- Covers the service hatch of an outdoor robot and carries its payload, 2 kg.
- Datum: centre line (x) and y = 0, 6 mm behind the hatch's centre; rearward positive.
- Hatch: 160 x 206 mm, corners of 10 mm, in a flat deck.
- Threads in the deck: M3, open to the hull below, at (±90.5, -88.5 and 102) and M4, blind, at (±108.5, same y). The M4 ones are for heavy payload frames and must be reachable from above.
- Payload plates need M3 threads at x = ±30, y = -65.25, -17.75, 29.75, 77.25, and at x = ±90, y = -41.5, 6, 53.5.
- A lamp with a 3.8 mm collar shows near the front edge; its lead comes from below.
- Room: x = ±129, y = -168 to 150; screw heads stand on the deck beside and in front of it.
- Sun, rain and splashes; the electronics lie right below.
- 100 a year.

Sun and rain point to ASA, which weathers well. The lid is a plate with pockets on both faces, so at 100 a year it is milled from sheet.

Its 8 mm thickness comes from the payload threads. They are sunk 7 mm deep with a flat-ended 2.5 mm cutter and tapped for 6, which leaves a closed floor of 1 mm, where a drill's point would leave only 0.25: eight of them lie over the open hatch, and a through hole would drip on the electronics. In bending, 20 N across the hatch is nothing for such a plate.

A groove 1.4 mm deep runs round the hatch, its middle 3 mm outside the edge. It holds a foam strip 2 mm thick, which the deck squeezes by 30%. The groove passes inside the outer payload holes and the lid's screws, so none of them breaks the strip's seal. But the screws' threads in the deck lie on the wet side and are open to the hull, so each takes a dab of neutral silicone whenever the lid goes on. The lamp's 3.9 mm hole opens inside the seal, so the lamp is glued in all round its collar.

Counterbored 4.5 mm holes lead to the deck's M4 threads, so a heavy frame pulls on metal and not on plastic. The front edge is bevelled at 45 degrees.

The part in CadQuery (millimetres):

```python
"""Lid."""

import cadquery as cq

M3_CLEAR = 3.4
M4_CLEAR = 4.5
HATCH, HATCH_Y, HATCH_R = (160, 206), -6, 10
GASKET_OUT = 3
GASKET_GROOVE = (4.763, 1.4)
LID_H, LID_X, LID_REAR = 8, 121, 118
LID_BROW = [(0, -121), (24, -121), (56, -109.5), (LID_X + 10, -109.5)]  # top edge of the bevelled step
LID_CORNERS = [(95, -123), (LID_X, -95), (LID_X, 104), (107, LID_REAR)]
LID_ROWS = (-88.5, 102)
LID_SCREWS = [(x, y) for x in (-90.5, 90.5) for y in LID_ROWS]
LID_MOUNTS = [(x, y) for x in (-108.5, 108.5) for y in LID_ROWS]
MOUNT_BORE = 7.5
MOUNT_DEPTH = 4.5
PAYLOAD_Y, PAYLOAD_PITCH, PAYLOAD_TAP, PAYLOAD_DRILL = 6, 47.5, 6, 7  # the holes are blind
PAYLOAD_HOLES = [(s * x, PAYLOAD_Y + PAYLOAD_PITCH * k) for s in (-1, 1) for x, rows in ((30, (-1.5, -0.5, 0.5, 1.5)), (90, (-1, 0, 1))) for k in rows]
LAMP, LAMP_BORE = (34, -105), 3.9


def both_sides(half):
    """An outline's right half, completed by its mirror image."""
    return half + [(-x, y) for x, y in reversed(half) if x]


def round_hatch(width, depth):
    """A band along the gasket's line."""
    outer, inner = (
        cq.Workplane("XY", origin=(0, HATCH_Y, 0))
        .rect(HATCH[0] + 2 * out, HATCH[1] + 2 * out)
        .extrude(depth)
        .edges("|Z")
        .fillet(HATCH_R + out)
        for out in (GASKET_OUT + width / 2, GASKET_OUT - width / 2)
    )
    return outer.cut(inner)


rear = [(LID_X + 10, LID_REAR + 10)]
brow = both_sides(LID_BROW[1:] + rear)
plan = (
    cq.Workplane("XY")
    .polyline(both_sides([(LID_CORNERS[0][0], -140)] + LID_CORNERS))
    .close()
    .extrude(LID_H)
)
top = cq.Workplane("XY", origin=(0, 0, LID_H))

lid = (
    cq.Workplane("XY")
    .polyline(brow)
    .close()
    .offset2D(LID_H, "intersection")
    .workplane(offset=LID_H, origin=(0, 0, 0))
    .polyline(brow)
    .close()
    .loft(ruled=True)
    .intersect(plan)
    .copyWorkplane(top)
    .pushPoints(LID_SCREWS)
    .hole(M3_CLEAR)
    .copyWorkplane(top)
    .pushPoints([LAMP])
    .hole(LAMP_BORE)
)
for d, depth in ((3, PAYLOAD_TAP), (2.5, PAYLOAD_DRILL)):
    lid = lid.copyWorkplane(top).pushPoints(PAYLOAD_HOLES).hole(d, depth)

result = (
    lid.cut(round_hatch(*GASKET_GROOVE))
    .copyWorkplane(top)
    .pushPoints(LID_MOUNTS)
    .cboreHole(M4_CLEAR, MOUNT_BORE, MOUNT_DEPTH)
)
```
